A shuttle plate stands on legs over two guide rails. One carriage on each rail joins guide blocks to legs; one of the two is also driven. Datum: the rail's centre line and the middle of the carriage.

- Two guide blocks at ±150 mm along the rail, each with four M5 threads at 36 × 32 mm.
- Two legs, 60 mm wide, centred at ±247 mm over the rail, each with two M6 threads 36 mm apart. Each carries about 170 N.
- A drive block, 80 mm long, runs 106 mm to the side, its top 5 mm under the carriage. It pushes with 147 N either way. Play at most 0.2 mm; it must stay free to rise, shift and tilt.
- Shock absorbers with 12 mm heads strike the carriage's ends on the drive line, centred 5 mm above the guide blocks.
- 400 a year; one shape for both sides.

One flat plate can do all of this. It is 554 mm long, so its ends are flush with the legs, and 150 mm wide, which takes in both the rail and the drive line. Turned half round it fits the other rail, where the drive holes stay empty.

At 12 mm thick, its end faces meet nearly the whole head of the shock absorbers. The legs overhang the blocks by 97 mm. Even if only the 44 mm strip over the blocks carries this, less two screw holes, it bends at about 21 MPa, which is little for aluminium.

The drive block isn't screwed on. Two 7.98 mm holes at ±44.05 mm take pressed 8 mm pins, which stand 80.1 mm apart between their faces. The 80 mm block pushes between them with 0.1 mm of play and is free in every other direction.

Aluminium tooling plate comes flat enough for the guide blocks, so it is only laser cut, drilled and reamed.

The model, in FreeCAD:

```python
"""Upper carriage."""

import FreeCAD as App
import Part
from FreeCAD import Vector

LEG_X = 247
LEG_W = 60
UPPER_Y = 406
LEG_SCREWS = 36
BLOCK_X = 150
BLOCK_BOLTS = (36, 32)
CARRIAGE_L = 2 * LEG_X + LEG_W
CARRIAGE_T = 12
CYLINDER_Y = 300
DOG, DOG_PIN, DOG_PLAY = (80, 40, 20), (8, 28), 0.1
CLEAR = {2.5: 2.9, 3: 3.4, 4: 4.5, 5: 5.5, 6: 6.6, 8: 9, 10: 11, 12: 13.5}
Z = Vector(0, 0, 1)


def drilled(shape, places, d, depth):
    return shape.cut([Part.makeCylinder(d / 2, depth, at, -Z) for at in places])


def block(x, y, z):
    """A box between two values on each axis."""
    return Part.makeBox(x[1] - x[0], y[1] - y[0], z[1] - z[0], Vector(x[0], y[0], z[0]))


def about(width):
    return -width / 2, width / 2


def square(x, y, z):
    return [Vector(u, v, z) for u in about(x) for v in about(y)]


def leg_holes(y, z):
    return [Vector(x + u, y, z) for x in about(2 * LEG_X) for u in about(LEG_SCREWS)]


def dog_pins(y, z):
    """The drive block pushes between these two pins, and is free to rise, shift and tilt."""
    return [Vector(x, y, z) for x in about(DOG[0] + DOG_PLAY + DOG_PIN[0])]


def block_holes(y, z):
    return [Vector(x, y, 0) + at for x in about(2 * BLOCK_X) for at in square(*BLOCK_BOLTS, z)]


def make_upper_carriage():
    """Over one outer rail (y = 0); its wing along -y takes the drive."""
    drive = CYLINDER_Y - UPPER_Y
    carriage = block(about(CARRIAGE_L), (drive - 22, 22), (0, CARRIAGE_T))
    carriage = drilled(carriage, block_holes(0, CARRIAGE_T), CLEAR[5], CARRIAGE_T)
    carriage = drilled(carriage, leg_holes(0, CARRIAGE_T), CLEAR[6], CARRIAGE_T)
    carriage = drilled(carriage, dog_pins(drive, CARRIAGE_T), 7.98, CARRIAGE_T)
    return carriage


result = make_upper_carriage()
Part.show(result)
```
